- Last gear of a cat toy's drive: it turns the wheel's axle, and it keeps the wheel from being pulled off.
- Distances outward from the gear's inner face, in mm.
- Axle: steel, 3 mm, with a straight knurl that rises 0.1 over that, and a 4.2 mm collar that ends at 0.6. The gear must not slip on it.
- Wheel hub: a 5.6 mm boss, its end chamfered by 0.3, pressed on the same axle, starts at 1.5.
- Gear cover: a fixed ring at 2.2, radius 2.9 to 3.7. The gear meets it when the wheel is pulled outward, with 20 N.
- Driving pinion: nylon, 9 teeth, module 0.35, 20°, shift 0.4, tip radius 2.06; centre distance 5.92, reduction 2.67.
- 500 rpm, greased; 20 mN m when the wheel is stopped dead.
- 200,000 a year, fitted by hand.

Twenty-four teeth give the reduction. At 20 mN m the mesh carries 20 / 4.2 = 4.8 N, so I make the face 2.1 mm wide. Acetal is stiff, holds its size in damp air and runs well against a nylon pinion. The gear is moulded.

Collar and boss leave 0.9 mm between them, and the gear's web fills exactly that. Its 2.97 mm bore is pressed on the knurl. The torque puts 20 / 1.5 = 13 N on 8.4 mm² of bore, or 1.6 MPa, which the knurl's grooves hold.

Recesses 0.6 mm deep on both faces take the collar and the boss. The gates lie on the web, in one of them. Outside them the full-width rim meets the cover's ring. A 20 N pull goes from the collar through the web to that ring, at little over 1 MPa.

Both faces are drawn alike but for the gates' dimples, so that the gear can be fitted either way round. The boss bears on the web out to 2.5 mm from the axis, which leaves only 0.35 mm beside it, and a gate's stub under it would hold the hub off the web. So each of the three gates lies in a dimple in the web, 0.7 mm wide and 0.2 mm deep, centred 2.45 mm from the axis. Its stub must end below the web's face.

CAD program (build123d, mm):

```python
"""Output gear. Alike on both sides but for the gates' dimples. Its web is pressed on the knurl, between the axle's collar and the hub's boss."""

import math
from collections import namedtuple
from build123d import *

Gear = namedtuple("Gear", "module teeth shift tip_r root_r")
OUTPUT_WHEEL = Gear(0.35, 24, -0.2, 4.62, 3.73)
PRESSURE_ANGLE = 20
OUTPUT_W = 2.1
AXLE_D = 3
GEAR_RIM_R = 2.85
OUTPUT_RECESS = 0.6
AXLE_PRESS = 0.03
FLOAT = 0.1
GATES, GATE_R, DIMPLE_D, DIMPLE_DEPTH = 3, 2.45, 0.7, 0.2  # the dimples keep the gates' stubs off the hub's boss
UP = (Align.CENTER, Align.CENTER, Align.MIN)


def polar(radius, angle):
    return radius * math.cos(math.radians(angle)), radius * math.sin(math.radians(angle))


def turned(*corners):
    """A solid of revolution about z through corners (radius, z)."""
    with BuildPart() as solid:
        with BuildSketch(Plane.XZ):
            with BuildLine():
                Polyline(*corners, close=True)
            make_face()
        revolve(axis=Axis.Z)
    return solid.part


def gear_outline(gear):
    """Involute teeth with full round roots, the first of them on +x."""
    alpha, pitch_r, step = math.radians(PRESSURE_ANGLE), gear.module * gear.teeth / 2, 360 / gear.teeth
    base_r, thick = pitch_r * math.cos(alpha), gear.module * (math.pi / 2 + 2 * gear.shift * math.tan(alpha))

    def half(radius):
        angle = math.acos(min(base_r / radius, 1))
        return math.degrees(thick / (2 * pitch_r) + math.tan(alpha) - alpha - math.tan(angle) + angle)

    roll = math.sqrt(gear.tip_r**2 - base_r**2)
    flank = [math.hypot(base_r, roll * k / 4) for k in range(5)]
    neck_r = gear.root_r / (1 - math.radians(step / 2 - half(base_r)))
    undercut = neck_r < base_r - 0.05  # a pinion's flank runs on radially, and lets the wheel's tip pass
    foot_r = neck_r if undercut else base_r
    with BuildSketch() as sketch:
        with BuildLine():
            for k in range(gear.teeth):
                sides = [[polar(r, k * step + way * half(r)) for r in (foot_r, *flank)] for way in (-1, 1)]
                for side in sides:
                    if undercut:
                        Line(*side[:2])
                    ThreePointArc(*side[1:4])
                    ThreePointArc(*side[3:])
                Line(sides[0][-1], sides[1][-1])
                ThreePointArc(sides[1][0], polar(gear.root_r, (k + 0.5) * step), polar(foot_r, (k + 1) * step - half(foot_r)))
        make_face()
    return sketch.sketch


r, middle = GEAR_RIM_R, OUTPUT_W / 2
with BuildPart() as gear:
    extrude(gear_outline(OUTPUT_WHEEL), amount=middle, dir=(0, 0, 1))
    add(turned((0, 0), (r + FLOAT, 0), (r, OUTPUT_RECESS), (0, OUTPUT_RECESS)), mode=Mode.SUBTRACT)
    Cylinder((AXLE_D - AXLE_PRESS) / 2, middle, align=UP, mode=Mode.SUBTRACT)
    mirror(about=Plane.XY.offset(middle))
    with PolarLocations(GATE_R, GATES):  # on one face only
        Cylinder(DIMPLE_D / 2, OUTPUT_RECESS + DIMPLE_DEPTH, align=UP, mode=Mode.SUBTRACT)

result = gear.part
```
